At the tip of each of a robot's four flippers, a short fixed axle carries two track wheels, one on each side of the arm. 160 a year.

Datum: the middle of the arm's fork.
- Fork: 14 mm thick, with an open slot 10.1 mm wide in which the axle slides to tension the track.
- On each side: a 3 mm spacer, then a bearing 6900 (bore 10, width 6), so the bearings end at ±16 mm.
- Washers 13.5 mm wide with M5 countersunk screws, 12 mm long, must clamp bearings, spacers and fork together.
- A set screw pushes on the axle's side, 3.5 mm off the middle.
- Load: 378 N at the flipper's tip, in the worst case all on one wheel.
- Mud, salt and water reach it.

Salt water reaches this axle and a set screw presses on it, so it is stainless 303 bar, turned to 10 mm and left bare. This grade cuts easily but can pit in salt, so the axle should be rinsed. One plain diameter fits both bearings and slides in the fork.

The length decides whether the clamping works. Fork, spacers and bearings span 32 mm; the axle is 31.6, so each end stops 0.2 mm short of the bearing's face. The washers then press on the inner rings and not on the axle.

Both ends are tapped M5, 10.5 mm deep, enough for the 12 mm screws through their washers.

The worst section is at the fork's face, where the thread hollows the axle. With 378 N on one wheel, 6 mm out, the stress is 378 × 6 / 92 = 25 MPa, which leaves ample reserve. Broken edges help the bearings on.

The model, in build123d:

```python
"""Tip axle. Its two screws clamp both tip wheels' inner rings and spacers to the arm's fork; a set screw jacks it outward."""

from math import radians, tan
from build123d import *

SPACER_T = 3
AXLE_D = 10
WHEEL_BEARING_W = 6
BELT_LUG_W = 14
IDLER_SEAT = BELT_LUG_W / 2 + SPACER_T
IDLER_END = IDLER_SEAT + WHEEL_BEARING_W
PITCH = {2: 0.4, 2.5: 0.45, 3: 0.5, 4: 0.7, 5: 0.8, 6: 1, 8: 1.25}
Y = Vector(0, 1, 0)
Z = Vector(0, 0, 1)
CUT = Mode.SUBTRACT


def outline(points, r=0):
    """A polygon with all corners rounded to r."""
    if sum(a[0] * b[1] - a[1] * b[0] for a, b in zip(points, [*points[1:], points[0]])) < 0:
        points = points[::-1]
    with BuildSketch(mode=Mode.PRIVATE) as s:
        Polygon(*points, align=None)
        if r:
            fillet(s.vertices(), r)
    return s.sketch


def eased(profile, edge=0.4):
    """A profile of (diameter, place along the axis), with a lead-in on each square outer corner."""
    points = [Vector(d / 2, z) for d, z in profile]
    hand = sum(a.cross(b).Z for a, b in zip(points, [*points[1:], points[0]]))
    broken = []
    for before, p, after in zip([points[-1], *points], points, [*points[1:], points[0]]):
        a, b = p - before, after - p
        square = edge and p.X > 0 and abs(a.dot(b)) < 1e-6 and a.cross(b).Z * hand > 0 and min(a.length, b.length) > 2.2 * edge
        broken += [p - a.normalized() * edge, p + b.normalized() * edge] if square else [p]
    return [(2 * p.X, p.Y) for p in broken]


def turned(profile, edge=0.4, axis=Z):
    plane = Plane.XZ if axis == Z else Plane((0, 0, 0), x_dir=Y, z_dir=-Z)
    revolve(outline([(d / 2, z) for d, z in eased(profile, edge)]).moved(plane.location).faces(), Axis((0, 0, 0), axis))


def stepped(start, steps, bore=0):
    """A profile from steps (diameter, where it ends); bore is one diameter, or steps likewise."""
    def side(rows):
        return [p for (d, z), z0 in zip(rows, [start, *[z for _, z in rows]]) for p in ((d, z0), (d, z))]
    return side(steps) + side(bore if isinstance(bore, list) else [(bore, steps[-1][1])])[::-1]


def sink(points, way, profile, mode=CUT):
    """A round feature at each point: profile is (diameter, depth along way)."""
    rim = Wire.make_polygon([(0, 0, profile[0][1]), *[(d / 2, 0, z) for d, z in profile], *([(0, 0, profile[-1][1])] if profile[-1][0] else [])])
    tool = Solid.revolve(Face(rim), 360, Axis.Z)
    with Locations(*[Plane(p, z_dir=way) for p in points]):
        add(tool, mode=mode)


def tap(points, way, m, depth, run_out=3):
    """A blind thread; the tap drill goes run_out pitches further."""
    core, end = round(m - PITCH[m], 2), depth + run_out * PITCH[m]
    sink(points, way, [(m, 0), (m, depth), (core, depth), (core, end), (0, end + core / 2 * tan(radians(20)))])


end = IDLER_END - 0.2
with BuildPart() as p:
    turned(stepped(-end, [(AXLE_D, end)]))
    for s in (-1, 1):
        tap([(0, 0, s * end)], Z * -s, 5, 10.5)

result = p.part
```
